This small gear links the two stages of a pad drive. Lengths are in mm from the seat under its lower end.

- It turns on a fixed 4 mm steel pin, in PTFE grease.
- It drives a glass-filled nylon gear of 50 teeth, module 1, 20 degrees, profile shift -0.4. That gear's axis is 30.5 away and its face runs from 0.1 to 8.1.
- An acetal worm wheel is pressed on the upper end and drives it. The wheel's blind socket runs from 8.6 to 12.6 and will be shaped to suit this part.
- Ratio to the large gear: 50 to 11.
- Torque 0.42 N m at 318 rpm, 0.56 N m at peak, in both directions.
- Quantity: 200,000 a year.

The ratio and the 30.5 mm centres fix 11 teeth of module 1. So few teeth would be undercut at their roots without a shift of at least (17 - 11) / 17 = 0.35, so I use +0.4. It also matches the large gear's -0.4.

Brass C360 turns and hobs cleanly and runs well on a greased steel pin. The bore is 4.1 mm, which leaves 0.1 mm of play. The wall between bore and tooth root is 2.6 mm.

The teeth run the whole 12.6 mm length. The lower part meshes, and the top 4 mm serve as a spline for the acetal wheel. One hobbing pass therefore makes both, and torque passes through tooth flanks, not by friction on a plain seat. Chamfers of 0.5 mm on the tooth ends lead the wheel on, and 0.3 mm chamfers in the bore help the part down its pin.

The model, in CadQuery:

```python
"""Pinion. Turns on the idler pin; its upper end is the spline that the worm wheel is pressed on.

The seat under its lower end, from which the brief measures, is at z = 22.4 here.
"""

import math
import cadquery as cq

PRESSURE_ANGLE = 20
MODULE = 1
SHIFT = 0.4
PINION_TEETH = 11
PINION_BACKLASH = 0.05
PINION_Z = (22.4, 35)
PINION_BORE = 4.1


def polar(r, angle):
    return (r * math.cos(math.radians(angle)), r * math.sin(math.radians(angle)))


def gear_outline(module, teeth, backlash, shift=0, z=0):
    """Involute teeth with round roots, and a gap on the X axis."""
    alpha, pitch = math.radians(PRESSURE_ANGLE), module * teeth / 2
    base, root, tip = pitch * math.cos(alpha), pitch + (shift - 1.25) * module, pitch + (shift + 1) * module
    foot, space = root + 0.2 * module, module * (math.pi / 2 - 2 * shift * math.tan(alpha)) + backlash
    involute = lambda a: math.tan(a) - a
    gap = lambda r: math.degrees(space / 2 / pitch + involute(math.acos(min(base / r, 1))) - involute(alpha))
    middle = (foot + tip) / 2
    outline = cq.Workplane("XY", origin=(0, 0, z)).moveTo(*polar(foot, gap(foot)))
    for k in range(teeth):
        a, b = 360 / teeth * k, 360 / teeth * (k + 1)
        outline = (
            outline
            .threePointArc(polar(middle, a + gap(middle)), polar(tip, a + gap(tip)))
            .threePointArc(polar(tip, (a + b) / 2), polar(tip, b - gap(tip)))
            .threePointArc(polar(middle, b - gap(middle)), polar(foot, b - gap(foot)))
            .threePointArc(polar(root, b), polar(foot, b + gap(foot)))
        )
    return outline.close()


PINION_TIP_R, PINION_CHAMFER = MODULE * (PINION_TEETH / 2 + 1 + SHIFT), 0.5

(low, high), bore, corner = PINION_Z, PINION_BORE / 2, PINION_TIP_R - PINION_CHAMFER

blank = (
    cq.Workplane("XZ")
    .polyline([
        (bore + 0.3, low), (corner, low), (corner + 1, low + 1), (corner + 1, high - 1),
        (corner, high), (bore + 0.3, high), (bore, high - 0.3), (bore, low + 0.3),
    ])
    .close()
    .revolve(360, (0, 0, 0), (0, 1, 0))
)

result = (
    gear_outline(MODULE, PINION_TEETH, PINION_BACKLASH, SHIFT, low)
    .extrude(high - low)
    .intersect(blank)
)
```
